Design the M6 x 1 (6g) screw that clamps an equipment ear, 1.5 to 3 mm thick, to a cabinet post. Taking the post's front face as datum, a loose nut with a 6.8 mm countersink lies up to 3.8 mm behind it, and the screw must catch that nut while the ear still stands 5 mm in front. When tight, a 0.4 mm steel lip lies between post and ear, and the tip may stand at most 15 mm behind the datum. Under the head goes a plastic cup washer with a 1.2 mm floor, a 6.4 mm bore and a cup 10.5 mm across with a 0.35 mm corner radius. A PH3 driver applies up to 3 N m, which gives 2.5 kN of clamp load. Our recess tools can only make straight sides. The yearly need is 5 million, for dry rooms.

Length comes first. With the ear 5 mm out, a 16 mm shank reaches 6.8 mm behind the post's face and is 3 mm into the nut; 12 mm would miss it. Tightened on the thinnest ear it ends 12.9 mm behind, where 20 mm would break the 15 mm limit.

The head is 10 mm across, 0.25 mm clear of the cup all round, with a flat underside to spread the load on the plastic. On the thread's 20.1 mm² stress area, 2.5 kN is 124 MPa, modest for cold-worked C10C.

At this volume the screw is headed from wire and thread rolled on a 5.26 mm shank, then tumbled and zinc plated. The thread stops short of the head, leaving a 1.2 mm plain neck with a 0.3 mm radius. The tip tapers to 4.8 mm to enter the countersink.

The cross recess is 2.9 mm deep and leaves 0.8 mm under its arms. Its sides are straight, so the driver's grip has to be tested.

The part in FreeCAD (millimetres):

```python
"""Screw. The origin is on its axis at the head's underside, not at the post's front face; the shank runs towards -Z."""

import FreeCAD as App
import Part
from FreeCAD import Vector
from math import cos, hypot, radians, sin, sqrt, tan

THREAD_D = 6
SCREW_L = 16
BLANK_D = 5.26  # rolled and plated, it gives a pitch diameter of 5.28; 6g is 5.21 to 5.32
NECK_L = 1.2
TIP_D = 4.8
DISH_D = 4  # in the tip
DISH_DEPTH = 0.2
HEAD_D = 10
HEAD_H = 3.7
HEAD_SIDE = 2.6
HEAD_TOP_R = 1.3
HEAD_EDGE_R = 0.3
UNDER_HEAD_R = 0.3
RECESS_SPAN = 6.2
RECESS_W = 1.2
RECESS_R = 0.2
FLUTE_SPAN = 3.1  # between the roots of its V flutes of 146 degrees
RECESS_DEPTH = 2.9  # the header sinks one section only, so the arms lack the 26.5 degree taper of ISO 4757
CONE_D = 3
CONE_ANGLE = 28
TIP_L = (THREAD_D - TIP_D) / 2
RUN_OUT = (THREAD_D - BLANK_D) / 2
RECESS_Z = HEAD_H - RECESS_DEPTH
POINT_Z = RECESS_Z - CONE_D / 2 * tan(radians(CONE_ANGLE))


def revolve_wire(wire):
    return Part.Face(wire).revolve(Vector(0, 0, 0), Vector(0, 0, 1), 360)


def revolve_points(points):
    return revolve_wire(Part.makePolygon([Vector(r, 0, z) for r, z in points + points[:1]]))


def circular_edges(shape, radius, z):
    return [
        e for e in shape.Edges
        if all(abs(hypot(v.X, v.Y) - radius) < 1e-5 and abs(v.Z - z) < 1e-5 for v in e.Vertexes)
    ]


# The crown's arc is level at the axis
crown_h = HEAD_H - HEAD_SIDE
crown_r = ((HEAD_D / 2) ** 2 + crown_h**2) / (2 * crown_h)
crown = Part.Arc(
    Vector(0, 0, HEAD_H),
    Vector(HEAD_D / 4, 0, HEAD_H - crown_r + sqrt(crown_r**2 - (HEAD_D / 4) ** 2)),
    Vector(HEAD_D / 2, 0, HEAD_SIDE),
)
sides = Part.makePolygon([
    Vector(HEAD_D / 2, 0, HEAD_SIDE),
    Vector(HEAD_D / 2, 0, 0),
    Vector(0, 0, 0),
    Vector(0, 0, HEAD_H),
])

head = revolve_wire(Part.Wire([crown.toShape()] + sides.Edges))
head = head.makeFillet(HEAD_TOP_R, circular_edges(head, HEAD_D / 2, HEAD_SIDE))
head = head.makeFillet(HEAD_EDGE_R, circular_edges(head, HEAD_D / 2, 0))

shank = revolve_points([
    (0, 0),
    (0, DISH_DEPTH - SCREW_L),
    (DISH_D / 2 - DISH_DEPTH, DISH_DEPTH - SCREW_L),
    (DISH_D / 2, -SCREW_L),
    (TIP_D / 2, -SCREW_L),
    (THREAD_D / 2, TIP_L - SCREW_L),
    (THREAD_D / 2, -NECK_L - RUN_OUT),
    (BLANK_D / 2, -NECK_L),
    (BLANK_D / 2, 0),
])

screw = head.fuse(shank).removeSplitter()

# The edge where the neck meets the head
neck_edge = circular_edges(screw, BLANK_D / 2, 0)
screw = screw.makeFillet(UNDER_HEAD_R, neck_edge)

# The recess's pointed core
core = revolve_points([(0, POINT_Z), (CONE_D / 2, RECESS_Z), (CONE_D / 2, HEAD_H), (0, HEAD_H)])

# Four arms, with a V flute between each two
arm = Part.makeBox(
    RECESS_SPAN, RECESS_W, RECESS_DEPTH, Vector(-RECESS_SPAN / 2, -RECESS_W / 2, RECESS_Z)
)
arm = arm.makeFillet(RECESS_R, [e for e in arm.Edges if e.BoundBox.ZLength > RECESS_DEPTH / 2])
flute_points = [
    Vector((RECESS_SPAN, FLUTE_SPAN)[n % 2] / 2 * cos(radians(45 * n)),
           (RECESS_SPAN, FLUTE_SPAN)[n % 2] / 2 * sin(radians(45 * n)),
           RECESS_Z)
    for n in range(8)
]
flutes = Part.Face(Part.makePolygon(flute_points + flute_points[:1])).extrude(Vector(0, 0, RECESS_DEPTH))
cross = flutes.fuse(arm).removeSplitter()
cross = cross.fuse(arm.rotated(Vector(0, 0, 0), Vector(0, 0, 1), 90)).removeSplitter()

result = screw.cut(core).cut(cross).removeSplitter()
Part.show(result)
```
